Under the rail of an overhead trolley, one plate holds the lower guide rollers, a safety shoe and position sensors.

Requirements, from the middle of the rail, x across and y along:
- The plate's top lies 10 mm below the rail.
- Four roller studs stand at x = ±80.2, y = ±120. Each has an M16 shank 48 mm long, threaded over its last 28 mm, with a lock nut 19.6 mm high. Each roller pushes sideways with up to 0.7 kN, 22 mm above the plate.
- The trolley's upright column is a 60 x 140 mm tube centred at x = -105. It passes the plate and is welded to it. The tube's size may stray by 1 %.
- Three M18 x 1 sensors, adjustable in height: (13, 75), (-13, 120) and (-13, -120).
- Two M8 shoe screws at (±58, 0).
- 80 plates a year, indoors.

The roller studs settle the thickness. Their thread starts 20 mm below the plate's top, so a thinner plate would stop the nut before it clamps. The nut needs 19.6 mm of the 48 mm shank, so the plate may be 28 mm at most. I take 25 mm.

Laser-cut S355 plate suits this flat piece. At 230 x 300 mm it reaches 30 mm or more beyond every stud's centre, with 30 mm corner radii. The column enters a notch in one edge, so the plate can be slid on sideways and welded on three sides. The notch is 141.5 mm long, which lets in a tube at the top of its tolerance.

The stud holes are 16.5 mm, drilled in a jig, because they place the rollers beside the rail. A stud can still shift 0.25 mm in its hole, more than the 0.2 mm gap on each side of the rail, so 0.2 mm feelers go between rollers and rail while the nuts are tightened. The sensor holes are tapped M18 x 1 right through, so each sensor is screwed to its height. The shoe's M8 holes are tapped too, and need no nuts below.

The part in OpenSCAD (millimetres):

```openscad
// Lower roller plate. x and y are the brief's; z = 0 is the plate's underside, 35 mm below the rail.

$fn = 96;

SIDES = [-1, 1];
TUBE_PLAY = 1.5; // round or inside a raw structural tube, whose size strays by 1 % and whose wall by 12.5 %; the welding jig centres it

RAIL_W = 80;
COLUMN_W = 60;
COLUMN_H = 140;
COLUMN_WALL = 8;
COLUMN_X = -105;
ROLLER_D = 80;
ROLLER_Y = 120;
ROLLER_PLAY = 0.4;
ROLLER_AT = [for (a = SIDES, b = SIDES) [a * (RAIL_W + ROLLER_PLAY + ROLLER_D) / 2, b * ROLLER_Y]];
DECK_T = 25;
DECK_X = 115;
DECK_Y = 150;
DECK_R = 30;
STUD_HOLE_D = 16.5;
FLAG_LANE = 13;
HALT_SENSOR_AT = [for (s = SIDES) [-FLAG_LANE, s * ROLLER_Y]];
LIMIT_SENSOR_AT = [FLAG_LANE, 75];
FLAG_SENSOR_AT = concat([LIMIT_SENSOR_AT], HALT_SENSOR_AT);
FLAG_SENSOR_D = 18;
SHOE_SCREW_AT = [for (s = SIDES) [s * 58, 0]];
SHOE_SCREW_D = 8;

module rounded_rectangle(w, h, r) {
    offset(r = r)
        square([w - 2 * r, h - 2 * r], center = true);
}

module holes(places, d) {
    for (at = places)
        translate(at)
            circle(d = d);
}

linear_extrude(height = DECK_T)
    difference() {
        rounded_rectangle(2 * DECK_X, 2 * DECK_Y, DECK_R);
        translate([COLUMN_X, 0])
            rounded_rectangle(COLUMN_W, COLUMN_H + TUBE_PLAY, 2 * COLUMN_WALL);
        holes(ROLLER_AT, STUD_HOLE_D);
        holes(FLAG_SENSOR_AT, FLAG_SENSOR_D);
        holes(SHOE_SCREW_AT, SHOE_SCREW_D);
    }
```
